Needed: 3,000 end closures a year for an ionizer bar, on the end where the power cord plugs in. Datum: centre of the outer face; x up, y across, z into the bar.

- It joins two profiles, a channel and its cover, which together make an outline of 51 x 26 with round ends. They end at z = 4.5.
- Each profile has a 2.3 mm bore at x = ±21 for a tapping screw 2.9 x 9.5, head 5.5 x 2.4. No screw head may stand proud.
- A jack, 14 high and 12.4 wide, is centred at x = -3.9, with its mouth at z = 0.
- The jack's board has ears 25.2 wide that start at z = 2. A tug of 40 N on the cord presses them outward.
- Outside within 60 x 32. Wiped with alcohol; electronics inside.

Two profiles have to be held in line, so the cap is a cup whose skirt laps 2.5 mm over both, with 0.3 mm of play at its mouth. The skirt is 1.2 mm thick, which makes the cap 54 x 29 mm. I mould it in flame-retardant ABS with 1° of draft.

Two bosses bear on the profile ends at z = 4.5. Each has a well 3.2 mm deep that sinks the 2.4 mm screw head and leaves 1.3 mm under it, so the screw reaches 8.2 mm into the profile. The wells also core out the bosses, and a short tie joins each to the skirt.

The end wall is 1.8 mm thick. Its inner face lies 0.2 mm in front of the board's ears, so a tug goes into the wall and the screws. The window leaves 0.4 mm round the jack and widens outward, so the cavity's steel forms it without a slide. The outer edge is rounded to 2.5 mm.

The model, in CadQuery:

```python
"""Jack cap."""

import cadquery as cq

DRAFT = 1
ROOT_R = 0.5
BODY_H, BODY_W = 51, 26
EDGE_R = 0.25
SHELF_Z = 13
PORT_Z = 4.5
CAP_H, CAP_W, CAP_L, CAP_R = 54, 29, 7, 2.5
CAP_WALL, CAP_PLAY, CAP_STOP = 1.8, 0.3, 4.5
BOSS_D, BOSS_TIE, WELL_D, WELL_DEPTH, SCREW_HOLE, WINDOW_PLAY = 8.4, 5, 6.2, 3.2, 3.4, 0.4
BOARD_T = 1.6
JACK_W = 12.4
JACK_H = 14
SCREW_X = BODY_H / 2 - PORT_Z


def level(z):
    return cq.Workplane("XY", origin=(0, 0, z))


def make_end_cap():
    """The outer face lies at z = 0; x points to the cover."""
    cap = (
        level(CAP_L)
        .slot2D(CAP_H, CAP_W)
        .extrude(-CAP_L, taper=DRAFT)
        .faces("<Z")
        .edges()
        .fillet(CAP_R)
    )
    cavity = (
        level(CAP_L)
        .slot2D(BODY_H + 2 * CAP_PLAY, BODY_W + 2 * CAP_PLAY)
        .extrude(CAP_WALL - CAP_L, taper=DRAFT)
        .faces("<Z")
        .edges()
        .fillet(ROOT_R)
    )
    # the bosses bear on the ends of the profiles
    bosses = (
        level(CAP_STOP)
        .rarray(2 * SCREW_X, 1, 2, 1)
        .circle(BOSS_D / 2)
        .extrude(CAP_WALL - CAP_STOP, taper=-DRAFT)
    )
    tie_l = (BODY_H + 1) / 2 - SCREW_X  # ends inside the wall
    ties = (
        level(CAP_STOP)
        .rarray(2 * SCREW_X + tie_l, 1, 2, 1)
        .rect(tie_l, BOSS_TIE)
        .extrude(CAP_WALL - CAP_STOP, taper=-DRAFT)
    )
    wells = (
        level(WELL_DEPTH)
        .rarray(2 * SCREW_X, 1, 2, 1)
        .circle(WELL_D / 2)
        .extrude(-WELL_DEPTH, taper=-DRAFT)
        .faces(">Z")
        .edges()
        .fillet(EDGE_R)
    )
    holes = level(0).rarray(2 * SCREW_X, 1, 2, 1).circle(SCREW_HOLE / 2).extrude(CAP_L)
    return cap.cut(cavity).union(bosses).union(ties).cut(wells).cut(holes)


window = (
    cq.Sketch()
    .push([(SHELF_Z + BOARD_T + (JACK_H - BODY_H) / 2, 0)])
    .rect(JACK_H + 2 * WINDOW_PLAY, JACK_W + 2 * WINDOW_PLAY)
    .reset()
    .vertices()
    .fillet(ROOT_R)
)

result = make_end_cap().cut(
    level(CAP_WALL).placeSketch(window).extrude(-CAP_WALL, taper=-DRAFT)
)
```
